A free rear wheel on a toy robot needs a bearing that fits a bracket meant for a motor. The bracket is 11.4 mm long and clamps a 12 mm round section with flats 10 mm apart; its opening is 12.1 mm wide. Along the axle, outward from the bracket's middle, the wheel's boss begins at 15.8 mm and the wheel's middle is at 17.9 mm; the wheel is hollow, with 24 mm of clear diameter. A 3 mm steel axle runs through, and its 5 mm head turns just beyond -7 mm. The wheel load is about 7 N under a child's hand, at walking pace or less, without oil and in household dust. The block must not slide or turn in the bracket. 40,000 are made a year.

Steel turning dry at low speed suits acetal, so block and bearing can be one moulding. The bore is 3.2 mm, which gives 0.2 mm of play, and it runs the full 22.5 mm from the head to a nose at 15.5 mm. That long nose reaches into the hollow wheel and ends only 2.4 mm short of the load's line. The outer end of the bore then carries 7 x 24.9 / 22.5 = 7.7 N, and the 6.4 mm tube sees about 3 MPa where it leaves the block.

A solid 12 x 10 mm body would sink as it cools. I use two flanges of the can's section, joined by the tube and a 2 mm web. Outside each flange a collar 13 mm wide can't enter the 12.1 mm opening, so it stops against the bracket's end with 0.1 mm of play. The flats keep the block from turning.

The mould parts along the axis, and a single side core forms the bore.

The model, in CadQuery:

```python
"""Axle block. . It stands in for a motor under a rear bracket: two flanges of the can's section on a tube along x, each with a square collar that stops against the bracket's end."""

import cadquery as cq

MOTOR_W, MOTOR_H = 12, 10
SHAFT_D = 3
DRAFT = 1
PLAY = 0.1
BRACKET_X = 20
BRACKET_W = 11.4
BLOCK_BORE, BLOCK_D, BLOCK_WEB, BLOCK_WEB_W, BLOCK_NOSE = SHAFT_D + 0.2, 6.4, 2, 10.5, 35.5
BLOCK_W, BLOCK_FLANGE, BLOCK_COLLAR = 13, 1.5, 1.2
BLOCK_END = BRACKET_W / 2 + PLAY + BLOCK_COLLAR  # from the bracket's middle


def can_section():
    """The N20 can: a circle with two flats."""
    return cq.Sketch().circle(MOTOR_W / 2).rect(2 * MOTOR_W, MOTOR_H, mode="i")


can = cq.Workplane("YZ").placeSketch(can_section()).extrude(BRACKET_W, both=True)
flanges = (
    cq.Workplane("XY")
    .rarray(2 * BLOCK_END - BLOCK_COLLAR - BLOCK_FLANGE, 1, 2, 1)
    .rect(BLOCK_FLANGE + BLOCK_COLLAR, BLOCK_W)
    .extrude(MOTOR_H / 2, both=True, taper=DRAFT * 0.6)
    .intersect(can)
)
collars = (
    cq.Workplane("XY")
    .rarray(2 * BLOCK_END - BLOCK_COLLAR, 1, 2, 1)
    .rect(BLOCK_COLLAR, BLOCK_W)
    .extrude(MOTOR_H / 2, both=True, taper=DRAFT * 0.6)
)
web = cq.Workplane("XY").box(BRACKET_W, BLOCK_WEB_W, BLOCK_WEB)
tube = (
    cq.Workplane("YZ")
    .workplane(offset=-BLOCK_END)
    .circle(BLOCK_D / 2)
    .extrude(BLOCK_NOSE - BRACKET_X + BLOCK_END)
)
bore = cq.Workplane("YZ").circle(BLOCK_BORE / 2).extrude(BLOCK_NOSE, both=True)

block = flanges.union(collars).union(web).union(tube).cut(bore)
block = (
    block.edges("%CIRCLE")
    .filter(lambda e: abs(e.radius() - BLOCK_BORE / 2) < 0.01)
    .edges("<X")
    .chamfer(0.3)
)

result = block
```
